Design the housing that collects the air of a vacuum robot's fan and carries its motor. Datum: the fan's upright axis, z from the floor, x rearward, y to the right.

Below it lies a flat plate, top at z = 23, with a 26 mm air inlet on the axis, under the impeller, and an exhaust port from x = -30 to -9, y = 31 to 48. The impeller is 52 mm across, z = 23.8 to 33, and turns anticlockwise seen from above at 12,000 rpm. The motor stands over it with its face at z = 37.2. The face is flat to 22.4 mm across, with a 6.2 mm boss 1.6 high and two M2 holes 17 apart along y; screw heads are 1.6 high. It takes 5 W, of which about 1.7 W becomes heat.

Three 5.6 mm chassis posts for 2.6 screws pass through the plate to z = 23.8, at (-23, -30.7), (37.2, -19) and (16, 44.8). Stay within y = 56 on both sides. 100,000 a year.

The air must be led from the impeller's rim to one port, so the housing is a spiral. It is an ABS moulding, open at the bottom, which the plate closes.

The spiral is drawn as three arcs of 33.2, 36.4 and 39.6 mm radius. The wall starts 31.6 mm from the axis and moves outward in the direction of rotation, then runs straight into a duct over the port. A curved tongue parts the duct from the start of the spiral, about 3 mm from the impeller. Closer would move more air but whine more.

Walls are 1.6 mm and the roof 2 mm, with its underside at z = 35.2. The motor's screw heads hang below that and clear the impeller by 0.6 mm.

Two windows in the roof, 5.4 x 10.4 mm, lie wholly under the motor's flat face. The face closes them, and the passing air carries off part of its heat. Three lugs drop over the chassis posts, which centre the housing, and are screwed down.

The model, in FreeCAD:

```python
"""Fan scroll."""

from math import cos, radians, sin, tan

import FreeCAD as App
import Part
from FreeCAD import Vector

WALL = 2.0
THIN = 1.6
DRAFT = 1.0
SIDES = -1, 1
BOSS = 5.6
CLEAR = 2.9
MOTOR_HOLES = 17.0
MOTOR_BOSS = 6.2
DECK_Z = 21.0
FAN_X = 87.0
VOLUTE_R, VOLUTE_STEP, DUCT_Y, SCROLL_Z = 30.0, 3.2, 50.0, 35.2
FAN_LUGS, FAN_BOSS_Z = [(64.0, -30.7), (124.2, -19.0), (103.0, 44.8)], 23.8
MOTOR_WINDOW = (4.4, 9.8, -5.2, 5.2)
UP = Vector(0, 0, 1)


def slope(height, draft=DRAFT):
    return height * tan(radians(draft))


def both(*places):
    """The places on the left and on the right."""
    return [(x, s * y) for x, y in places for s in SIDES]


def rect(x0, x1, y0, y1, r, z0, z1):
    """An upright block with rounded corners."""
    box = Part.makeBox(x1 - x0, y1 - y0, z1 - z0, Vector(x0, y0, z0))
    upright = [e for e in box.Edges if e.BoundBox.ZLength > (z1 - z0) / 2]
    return box.makeFillet(r, upright)


def line(a, b):
    """The straight edge from the end of one arc to the start of the next."""
    return Part.makeLine(a.valueAt(a.LastParameter), b.valueAt(b.FirstParameter))


def drafted(plan, grow, z0, z1):
    """The plan at z0, extruded to z1 and narrowing by the draft."""
    return Part.makeLoft([plan(grow, z0), plan(grow - slope(abs(z1 - z0)), z1)], True, True)


def post(places, d, z0, z1):
    """Round posts from their root z0 to their tip z1, where they are d across."""
    return [Part.makeCone(d / 2 + slope(z1 - z0), d / 2, z1 - z0, Vector(x, y, z0)) for x, y in places]


def bore(places, d, z0, z1, lead=0.0):
    """Straight holes from their mouth z0, with a lead-in there."""
    axis = UP if z1 > z0 else -UP
    cores = []
    for x, y in places:
        mouth = Vector(x, y, z0)
        cores.append(Part.makeCylinder(d / 2, abs(z1 - z0), mouth, axis))
        if lead:
            cores.append(Part.makeCone(d / 2 + lead, d / 2, lead, mouth, axis))
    return cores


def motor_seat(x, z0, z1):
    """Holes for a motor's boss and its two M2 screws."""
    return bore([(x, 0)], MOTOR_BOSS + 0.15, z0, z1, 0.3) + bore(both((x, MOTOR_HOLES / 2)), 2.2, z0, z1)


def volute(grow, z):
    """Three arcs that widen from the tongue, and the duct over the exhaust port."""
    s, r = VOLUTE_STEP / 2, [VOLUTE_R + k * VOLUTE_STEP + grow for k in range(4)]
    left, top = -s - r[0], DUCT_Y + grow
    first = Part.makeCircle(r[1], Vector(s, -s, z), UP, 180, 270)
    second = Part.makeCircle(r[2], Vector(s, s, z), UP, 270, 360)
    bend = Part.makeCircle(r[3], Vector(-s, s, z), UP, 0, 50)
    # the duct's two rounded corners
    f = 4 + grow
    y = top - f
    x = -s + (r[3] - f - (y - s) * sin(radians(50))) / cos(radians(50))
    corner = Part.makeCircle(f, Vector(x, y, z), UP, 50, 90)
    last = Part.makeCircle(f, Vector(left + f, y, z), UP, 90, 180)
    return Part.Wire([first, second, bend, line(bend, corner), corner, line(corner, last), last, line(last, first)])


def tongue(grow, z):
    """A curved slot with round ends."""
    s, r, h = VOLUTE_STEP / 2, VOLUTE_R + THIN / 2 - 0.15, (THIN + 0.2) / 2 + grow
    a0, a1 = 118, 118 + 58
    centre = Vector(-s, -s, z)
    start, end = [centre + Vector(r * cos(radians(a)), r * sin(radians(a)), 0) for a in (a0, a1)]
    return Part.Wire([
        Part.makeCircle(r + h, centre, UP, a0, a1),
        Part.makeCircle(h, end, UP, a1, a1 + 180),
        Part.makeCircle(r - h, centre, UP, a0, a1),
        Part.makeCircle(h, start, UP, a0 - 180, a0),
    ])


def fan_lugs():
    return [(x - FAN_X, y) for x, y in FAN_LUGS]


def make_scroll():
    """Through two windows in its roof, which the motor closes, the fan's air washes and cools the motor's steel face."""
    z0 = DECK_Z + WALL
    scroll = drafted(volute, THIN, z0, SCROLL_Z + WALL)
    scroll = scroll.fuse(post(fan_lugs(), 9, z0, FAN_BOSS_Z + WALL)).removeSplitter()
    scroll = scroll.cut(drafted(volute, 0, z0, SCROLL_Z))
    scroll = scroll.fuse(drafted(tongue, 0, SCROLL_Z, z0)).removeSplitter()
    window = rect(*MOTOR_WINDOW, 2, SCROLL_Z, SCROLL_Z + WALL)
    holes = bore(fan_lugs(), BOSS + 0.3, z0, FAN_BOSS_Z)
    holes += bore(fan_lugs(), CLEAR, z0, FAN_BOSS_Z + WALL)
    holes += motor_seat(0, SCROLL_Z + WALL, SCROLL_Z)
    holes += [window, window.rotated(Vector(0, 0, 0), UP, 180)]
    return scroll.cut(holes).removeSplitter()


result = make_scroll()
Part.show(result)
```
